The cover closes the bottom and sides of an earthed power supply, 81.5 × 150 × 40.5. We need 200,000 a year. In mm from the lower left corner at the fan end (x right, y inward, z up), it has to suit:

- the chassis's top skirts, which end at z 30.1, each with a notch 9.4 wide up to z 34.5 at y 75;
- tapped M3 ears 0.9 inside the outer faces, at z 19.5: left y 28 and 145.2, right y 4.8 and 145.2; no screw head may stand out;
- a fan at x 0.9 to 40.9, y 0.8 to 20.8, with corners R4, reaching down to z 0.25;
- the chassis's fan wall in front of it, x 0 to 40.5, y 0 to 0.8, down to z 0;
- a left ear flush with the side, z 8 to 29.5, stepping in 0.9 from y 21.3 to 23.4;
- a right ear's toe, x 79.8 to 80.6, y 3 to 7.5, down to z 0;
- two M3 host screws from below, x 11.75 and 69.75, y 145.

It should admit about half of 2.5 l/s of air, away from the live heat sink, which ends at y 78. A 12 mm finger must not pass.

A plain U of 0.8 galvanised steel, bent at 0.8 inside radius, suits a progressive die, and every feature below comes with the stroke.

The fan reaches lower than the sheet's inner face, so the floor is notched there, 22 deep. The left side is cut away to y 23.6 for the chassis's ear, and a notch in the right bend takes the other ear's toe. A tongue 9 wide on each side's edge enters the skirt's notch with 0.2 either side, and locates the cover before any screw is in.

The four side holes are countersunk 0.55 deep for undercut flat heads, 5.5 wide and 0.7 high. An ordinary M3 flat head is deeper than the sheet: it would land on the ear and stand out. The two host holes are extruded inward and tapped, since 0.8 of sheet holds under two M3 threads and the collar's 1.6 holds three.

Twenty slots of 16 × 3 give 920 mm², about 1.4 m/s for half the air. They start at y 82.5, beyond the live sink, and are too narrow for a finger. But the host's screws draw this floor down onto the host, and a closed host floor would shut the slots. The host's designer is therefore asked for an opening under them, x 34 to 72 and y 82.5 to 135.5, with free air below it. It stops 9.5 short of the host screws' centres, so they keep their floor.

The model, in FreeCAD:

```python
"""Cover."""

import FreeCAD as App
import Part
from FreeCAD import Vector

WIDTH, LENGTH, HEIGHT = 81.5, 150, 40.5
SHEET, BEND_R, PLAY = 0.8, 0.8, 0.1
KNEE = SHEET + BEND_R  # from an outer face to the start of its bend
SEAM, KEY_W, KEY_H = 30, 9, 4.3
EAR_L = 7.5
TOE_Y = 3
CASE_SCREW_Y, CASE_SCREW_Z = 4.8, 19.5
SIDE_EAR_Z = 8
SIDE_EAR_STEP = 21.3
SIDE_SCREW_Y = 28
CASE_SCREWS = [(WIDTH, CASE_SCREW_Y), (WIDTH, LENGTH - CASE_SCREW_Y), (0, LENGTH - CASE_SCREW_Y), (0, SIDE_SCREW_Y)]
CASE_HEAD = 5.5
SINK_DEPTH = 0.55
M3 = 3
COLLAR_H = 0.8
SLOT_X, SLOT_Y, SLOT_L, SLOT_W, SLOT_PITCH, SLOT_ROWS = 70.5, 90.5, 16, 3, (5, 18.5), (4, 8, 8)
REAR_MOUNTS = [(WIDTH / 2 + side * 29, 145) for side in (-1, 1)]
NOTCH_X = 41.3
NOTCH_Y = 22
LIP = 2
LIP_Y = 1.7

X, Y, Z = Vector(1, 0, 0), Vector(0, 1, 0), Vector(0, 0, 1)


def between(x, y, z):
    """A block between two values on each axis."""
    return Part.makeBox(x[1] - x[0], y[1] - y[0], z[1] - z[0], Vector(x[0], y[0], z[0]))


def edges_along(shape, axis):
    """The straight edges of a block that run along an axis."""
    return [e for e in shape.Edges if e.tangentAt(e.FirstParameter).cross(axis).Length < 1e-6]


def bend(block, radius):
    """Round the two lower edges that run along Y."""
    return block.makeFillet(radius, [e for e in edges_along(block, Y) if e.CenterOfMass.z < HEIGHT / 2])


def slot(centre, length, width, axis, depth):
    """A round-ended slot, long along the axis and extruded by the depth vector."""
    half = axis * ((length - width) / 2)
    a, b = centre - half, centre + half
    end = axis * (width / 2)
    side = axis.cross(depth).normalize() * (width / 2)
    outline = [
        Part.LineSegment(a + side, b + side),
        Part.Arc(b + side, b + end, b - side),
        Part.LineSegment(b - side, a - side),
        Part.Arc(a - side, a - end, a + side),
    ]
    return Part.Face(Part.Wire([curve.toShape() for curve in outline])).extrude(depth)


edge = SEAM - PLAY
inside = bend(between((SHEET, WIDTH - SHEET), (0, LENGTH), (SHEET, HEIGHT)), BEND_R)
cover = bend(between((0, WIDTH), (0, LENGTH), (0, HEIGHT)), KNEE).cut(inside)

# the skirts' edge, with a key in the middle and eased ends
key = between(
    (0, WIDTH),
    ((LENGTH - KEY_W) / 2, (LENGTH + KEY_W) / 2),
    (2 * (edge - 1) - SEAM - KEY_H, SEAM + KEY_H),
)
key = key.makeFillet(2.5, edges_along(key, X))
skirt = between((0, WIDTH), (0, LENGTH), (0, edge - 0.6))
skirt = skirt.makeFillet(
    2.5,
    [e for e in edges_along(skirt, X) if e.CenterOfMass.z > edge / 2 and e.CenterOfMass.y < LENGTH / 2],
)
skirt = skirt.fuse(between((0, WIDTH), (EAR_L, LENGTH - EAR_L), (edge - 2, edge))).fuse(key).removeSplitter()
for side in (-1, 1):
    centre = Vector(0, LENGTH / 2 + side * (KEY_W + 1.8) / 2, edge)
    skirt = skirt.cut(slot(centre, 3.6, 1.8, Z, X * WIDTH))
cover = cover.common(skirt)

# notches for the left ear, the fan, the fan wall's corner and the right ear's toe
for notch in (
    between((0, SHEET), (0, SIDE_EAR_STEP + 2.3), (SIDE_EAR_Z - 2 * PLAY, HEIGHT)),
    between((LIP, NOTCH_X), (0, NOTCH_Y), (0, SHEET)),
    between((0, LIP), (0, LIP_Y), (0, HEIGHT)),
    between((WIDTH - KNEE - 3 * PLAY, WIDTH), (TOE_Y - 2 * PLAY, EAR_L + 2 * PLAY), (0, KNEE)),
):
    cover = cover.cut(notch)

# air slots; the host's floor is to be open under them
slots = [
    Vector(SLOT_X - k * SLOT_PITCH[0], SLOT_Y + column * SLOT_PITCH[1], 0)
    for column, rows in enumerate(SLOT_ROWS)
    for k in range(rows)
]
for centre in slots:
    cover = cover.cut(slot(centre, SLOT_L, SLOT_W, Y, Z * SHEET))

# extruded, tapped holes
for x, y in REAR_MOUNTS:
    cover = cover.fuse(Part.makeCylinder((M3 + SHEET) / 2, SHEET + COLLAR_H, Vector(x, y, 0)))
    cover = cover.cut(Part.makeCylinder(M3 / 2, SHEET + COLLAR_H, Vector(x, y, 0)))

for x, y in CASE_SCREWS:
    head = Vector(x, y, CASE_SCREW_Z)
    inward = Vector(-1 if x else 1, 0, 0)
    cover = cover.cut(Part.makeCylinder(CASE_HEAD / 2 - SINK_DEPTH, SHEET, head, inward))
    cover = cover.cut(Part.makeCone(CASE_HEAD / 2, CASE_HEAD / 2 - SINK_DEPTH, SINK_DEPTH, head, inward))

result = cover.removeSplitter()
Part.show(result)
```
